Two identical plates, one above and one below, clamp the four arms of a quadcopter. Ten are needed a year. The datum is the hub's axis; the arms, 10 mm wide, lie at 45 degrees to x and y.

Requirements:
- Each arm has 4.54 mm dowels at 13 and 31.8 mm from the axis, standing 1.2 mm out of its faces, with M3 screws in them.
- A bad landing puts about 250 N on the inner dowel place and 270 N, the opposite way, on the outer.
- A bracket is held by M3 screws at x = -40, y = ±10 mm, and an aerial by one at x = 0, y = 40 mm.
- Two 4 mm supply leads are lashed down side by side, next to the arm at 135 degrees, by a tie 1 mm thick.
- Half a battery plug, 14.4 x 7.8 mm, must pass through between the arms.
- Straps cross the arms outside the plate; their heads reach in to 45.4 mm.
- Bare solder joints and leads lie close by.

The dowels stand out by 1.2 mm, so the plate is 1.5 mm thick: the screws then clamp the plate and not the dowels' ends. Its strength in a bad landing is to be tested. Phenolic laminate is light, and it insulates if a lead chafes. Ten a year are drilled and routed from sheet, with no tooling.

The outline is an octagon, 90 mm across flats. A flat faces each arm at 45 mm, just inside the straps' heads. The dowel holes are 4.7 mm, which gives a sliding fit.

Four windows of 17 x 16 mm, centred 23 mm out between the arms, pass the plug. Their 4 mm corners matter: square ones would run under the arms.

The four sides between the arms have three M3 holes each at 40 mm, 10 mm apart, so bracket and aerial find theirs and the rest are spare. One extra hole, 9 mm from a spare one, takes the other end of the leads' tie: two 4 mm leads plus the tie's own thickness.

The part in build123d (millimetres):

```python
"""Hub plate."""

import math
from build123d import *

ARM_ANGLES = [45, 135, 225, 315]
INNER_BOLT_R = 13
M3_HOLE = 3.2
DOWEL_HOLE = 4.7
TIE_T = 1
STACK_PITCH = 45
STACK_R = STACK_PITCH / math.sqrt(2)
PLATE_T, PLATE_AF, PLATE_CORNER = 1.5, 90, 6
WINDOW_R, WINDOW_L, WINDOW_W, WINDOW_CORNER = 23, 17, 16, 4
FITTING_R, FITTING_PITCH = 40, 10
BATTERY_LEAD_D = 4
LEAD_TIE_SPAN = 2 * BATTERY_LEAD_D + TIE_T  # between the two holes that the leads' tie passes
HUB_HOLES = [INNER_BOLT_R, STACK_R]
LEAD_TIE = Pos(-FITTING_PITCH, FITTING_R) * Rot(0, 0, ARM_ANGLES[1]) * Pos(0, LEAD_TIE_SPAN / 2)  # beside the arm at 135 degrees, from a spare fitting hole

with BuildPart() as plate:
    with BuildSketch() as outline:
        RegularPolygon(PLATE_AF / 2, 8, major_radius=False, rotation=22.5)
        fillet(outline.vertices(), PLATE_CORNER)
        with PolarLocations(WINDOW_R, 4):
            RectangleRounded(WINDOW_L, WINDOW_W, WINDOW_CORNER, mode=Mode.SUBTRACT)
    extrude(amount=PLATE_T)
    for r in HUB_HOLES:
        with PolarLocations(r, 4, ARM_ANGLES[0]):
            Hole(DOWEL_HOLE / 2)
    with PolarLocations(FITTING_R, 4), GridLocations(0, FITTING_PITCH, 1, 3):
        Hole(M3_HOLE / 2)
    with Locations(LEAD_TIE * Pos(0, LEAD_TIE_SPAN / 2)):
        Hole(M3_HOLE / 2)

result = plate.part
```
